Runner for the landing gear of a small cargo drone, which lands on lawns as well as floors. Lengths run forward from the runner's rear end, in mm.

- Two leg sleeves hold it, each 31 long with a 10.5 bore, centred at 96 and 224. Set screws lock it there.
- Its axis lies 7 above the ground.
- Both ends take a plastic cap with a plug 8.58 across and 8 long, pressed in.
- The front must ride over tufts and edges 15 high.
- If the drone noses over, 30 N may rest on the front tip.
- Room for the runner: 430 overall.
- 40 a year, for outdoor use.

Stock tube of 10 × 1 mm passes the 10.5 mm sleeves with room for paint. In 6061-T4, the softer temper, it takes a bend of 30 mm radius, three diameters, so one bend makes the whole runner.

The straight run is 357 mm. The front then turns up by 32° and goes on for 27 mm, which lifts the tip's axis by 19 mm, enough to climb a 15 mm edge. The overall length is 398 mm.

Nosing over is the load that sizes the tube. The tip stands 156 mm ahead of the front sleeve, so 30 N × 156 mm over 58 mm³ gives 81 MPa, against a yield of about 145.

The 8 mm bore is too small and too rough for the caps. Both ends are therefore opened to 8.5 mm, 9 mm deep, which leaves 0.08 mm of press on the plug.

CAD program (build123d, mm):

```python
"""Skid."""

from build123d import *

SKID_D, SKID_WALL = 10, 1  # stock tube
SKID_RUN = 357
SKID_R = 30
SKID_ANGLE = 32
SKID_TIP = 27
CAP_PLUG = 8
CAP_SEAT = 8.5


def facing(origin, way):
    """A place whose z points that way."""
    return Location(Plane(origin, z_dir=way))


def skid_line():
    with BuildLine(Plane.YZ) as line:
        run = Line((0, 0), (-SKID_RUN, 0))
        bend = JernArc(run @ 1, run % 1, SKID_R, -SKID_ANGLE)
        Line(bend @ 1, bend @ 1 + (bend % 1) * SKID_TIP)
    return line.wire()


def skid_ends():
    return [facing((0, 0, 0), (0, 1, 0)), facing(skid_line() @ 1, skid_line() % 1)]


with BuildPart() as skid:
    with BuildSketch(Plane.XZ):
        Circle(SKID_D / 2)
        Circle(SKID_D / 2 - SKID_WALL, mode=Mode.SUBTRACT)
    sweep(path=skid_line())
    with Locations(*skid_ends()):
        Hole(CAP_SEAT / 2, CAP_PLUG + 1)

result = skid.part
```
